- Closes the spring end of a small air cylinder and carries the return spring.
- Datum: the front face of the circlip behind it, z = 0, z into the cylinder.
- Seat: 7 H8, anodised; a step down to the 6 mm bore at z = 2.5.
- Spring: 4.6 mm outside diameter, its end at z = 0.9, pressing rearward with 2.0 to 3.5 N.
- The piston's 3.4 mm tail comes as near as z = 1.55.
- O-ring: 5.5 x 0.8 mm nitrile, to keep dust out. The chamber is vented elsewhere, so there is no pressure on this part.
- It is pushed in by hand from the rear and comes out again for service.
- Indoors, -20 to 70 °C.
- Yearly need: 5,000.

With only 3.5 N of spring to carry, the cover can be light: 6061-T6 turned and tapped from bar, parted off and anodised.

It is 6.9 mm in diameter, loose enough to push in by hand, and 2.3 mm long. That leaves 0.2 mm before the step, so the circlip always finds its groove. The squeezed O-ring presses on the seat with about 9 N all round and drags at 2 to 5 N, so it may hold the cover anywhere in that play against the spring. This does no harm.

A pocket 4.8 mm wide and 1.4 deep seats the spring at z = 0.9 and centres it. The tail comes into the same pocket and stays 0.65 mm off its floor, or 0.45 mm if the cover sits against the step.

The O-ring groove is 5.7 mm in diameter and 1.1 wide. The radial gap to the seat is 0.65 mm, so the 0.8 mm cord is squeezed by 19 %. Between groove and pocket 0.45 mm of wall remains, enough with no air pressure on it; the 5 N that pulls the cover out for service stresses it by less than 1 MPa. The front edge is chamfered by 0.2 mm to find the seat.

A plain rear face would have nothing to grip, and the spring's 2 N is too weak to push the O-ring out of the seat against a drag of up to 5 N. So an M2 thread runs through the middle of the floor. Its 0.9 mm holds just over two turns, far more than 5 N needs, and the spring still bears on the floor around it.

In use a self-adhesive polyester disc, 3.5 mm wide and 0.1 thick, closes the thread against dust. It is one more piece to buy, and is stuck on the rear face before the cover goes in. There it is out of the tail's way, fits inside the circlip, clear of its lugs, and lies 0.3 mm below the circlip's rear face, where the user's centring spigot may reach.

For service, shut off and vent the air, take out the circlip and peel off the disc. Turn an M2 screw two or three turns into the cover and pull it out, keeping hold of the screw, as the spring pushes from behind. Take the screw out and stick on a new disc before the cover goes back, as a screw left in would stand in the way of the user's spigot and, if four turns deep, be struck by the tail.

The model, in CadQuery:

```python
"""Rear cover."""

import cadquery as cq

BREAK = 0.1  # broken edges of turned pieces
ANODISE = 0.01  # thickness of the coat: half of it grows outward, so each hole closes by one thickness
CENTRING_D = 7
SEAT_D = CENTRING_D + ANODISE  # of the rear cover: 7 H8 once anodised
COVER_D = CENTRING_D - 0.1
COVER_LAND = 0.6
COVER_GROOVE_D, COVER_GROOVE_W = 5.7, 1.1
POCKET_D, POCKET_DEPTH = 4.8, 1.4  # spring seat in the cover
PULL_M = 2  # M2 x 0.4 for a screw that pulls the cover out; a stuck-on disc closes it in use
COVER_L = 2 * COVER_LAND + COVER_GROOVE_W


def ring(outside, inside, height):
    return cq.Workplane("XY").circle(outside / 2).circle(inside / 2).extrude(height)


cover = (
    cq.Workplane("XY")
    .circle(COVER_D / 2)
    .extrude(COVER_L)
    .faces(">Z")
    .edges()
    .chamfer(2 * BREAK)
    .cut(ring(SEAT_D, COVER_GROOVE_D, COVER_GROOVE_W).translate((0, 0, COVER_LAND)))
    .faces(">Z")
    .workplane(origin=(0, 0, COVER_L))
    .hole(POCKET_D, POCKET_DEPTH)
    .faces(">Z")
    .workplane(origin=(0, 0, COVER_L))
    .hole(PULL_M)  # tapped right through the floor
)

result = cover
```
